- Hinge for the hopper of a banknote counter, which swings 3.3° when the feed gap is set or a wad of notes pushes through.
- Positions are measured from the machine's middle, the same on both sides.
- Frame plates: 94 to 95.5 mm, with 5.1 mm holes.
- Steel carrier cheeks: 85.7 to 87.2 mm, with 5.1 mm holes.
- Plastic hopper bushes: out to 93.5 mm, with 5.2 mm holes.
- It is fitted to hopper and carrier first. The frame plates then go over its ends, and it must not wander out.
- Spring, pad and weight together load it with less than 15 N.
- Dry indoor use, no oiling; 30,000 a year.

A single rod through all the holes keeps both hinge points on one axis, which two stub pins would not do by themselves. It is 5 mm bright bar of free-cutting steel, nickelled against rust, and slips into the 5.1 mm holes.

Strength is no issue. Each end carries 7.5 N with a lever of 8.3 mm from cheek to frame plate, so the bending stress is 62 N mm / 12.3 mm³ = 5 MPa.

The rod is 196.6 mm long, and 2.8 mm stand out beyond each frame plate. A groove 4 mm across takes a standard E-clip there, 0.3 mm off the plate, so the rod can turn but not leave. The grooves lie outside the loaded length. Ends have 0.4 mm chamfers to lead them into the holes. Turning needs only facing, chamfering and grooving at each end.

The part in CadQuery (millimetres):

```python
"""Pivot rod."""

import cadquery as cq

SHEET = 1.5
INSIDE = 94
OUTSIDE = INSIDE + SHEET
ROD_D = 5
CLIPS = {8: (16, 1), 6: (12, 0.7), 5: (11, 0.7), 4: (9, 0.7)}  # DIN 6799 by groove: outside, thickness
ROD_CLIP = OUTSIDE + 0.3


def groove(d, z):
    """An E-clip groove d across that begins at this distance from the middle."""
    return cq.Workplane("XY").workplane(offset=z).circle(8).circle(d / 2).extrude(CLIPS[d][1] + 0.05)


ROD_END = ROD_CLIP + 2.5

rod = cq.Workplane("XY").circle(ROD_D / 2).extrude(ROD_END, both=True).faces("<Z or >Z").edges().chamfer(0.4)

clip_groove = groove(4, ROD_CLIP)

result = rod.cut(clip_groove).cut(clip_groove.mirror("XY"))
```
